When our milling head enters a machine, a stop block on the machine's spindle nose pushes down a spring-loaded lock. The adjusting nut is what the block touches. Blocks differ in height by 5 mm, and the setter makes up for that here, once per machine. The setting must then hold through every tool change.

The nut runs on a sleeve with an M22 x 1 thread. Heights are from the top of the jam nut already on that sleeve. The sleeve ends at 13, with a 0.7 mm chamfer. The nut's top face must be adjustable from 15 to 20. An 18 mm pin stands up through the sleeve and enters an 18 mm hole in the block, so the nut must press on the block round that hole. The shank's flange spins 33.5 mm from the pin's axis.

The push is 46 N at most. Expect coolant and chips. One per head, 1,000 heads a year.

For the lowest block the top face is at 15 mm, so I make the nut 15 mm high and it then rests on the jam nut. Raised by 5 mm for the highest block, it still covers 8 mm of the sleeve. One turn moves it 1 mm.

It is 30 mm across. That puts a ring of steel outside the 22 mm thread, against the block's face and well clear of its 18 mm hole. Two flats, 27 mm apart, take a spanner.

An M3 set screw with a brass tip locks the setting without marking the thread. It goes through the round part of the wall, which is 4 mm thick and hides a 4 mm screw; at the flats there are only 2.5 mm. The hole is 4 mm above the lower end. At mid-height the screw would hang over the sleeve's end when the nut is at its top setting.

I turn the nut from C45, mill the flats, drill and tap it, and blacken it. Both rims have 0.8 mm chamfers.

The model, in build123d:

```python
"""Adjusting nut."""

from math import cos, radians, sin
from build123d import *

LOCK_THREAD = 22
ADJUSTER_D = 30
ADJUSTER_H = 15
ADJUSTER_FLATS = 27
GRUB_M = 3
GRUB_ANGLE = -50
GRUB_Z = 4
LOCK_NUT_EDGE = 0.8
UP = (Align.CENTER, Align.CENTER, Align.MIN)


def radial(angle, r, z):
    """A plane at radius r that faces outward."""
    out = Vector(cos(radians(angle)), sin(radians(angle)), 0)
    return Plane(out * r + Vector(0, 0, z), x_dir=(0, 0, 1), z_dir=out)


def round_nut(d, height, flats):
    with BuildPart() as nut:
        Cylinder(d / 2, height, align=UP)
        chamfer(nut.edges().filter_by(GeomType.CIRCLE), LOCK_NUT_EDGE)
        Box(flats, 2 * d, height, align=UP, mode=Mode.INTERSECT)
        Hole(LOCK_THREAD / 2)
    return nut.part


with BuildPart() as nut:
    add(round_nut(ADJUSTER_D, ADJUSTER_H, ADJUSTER_FLATS))
    with Locations(radial(GRUB_ANGLE, ADJUSTER_D / 2, GRUB_Z)):
        Hole(GRUB_M / 2, ADJUSTER_D / 2)

result = nut.part
```
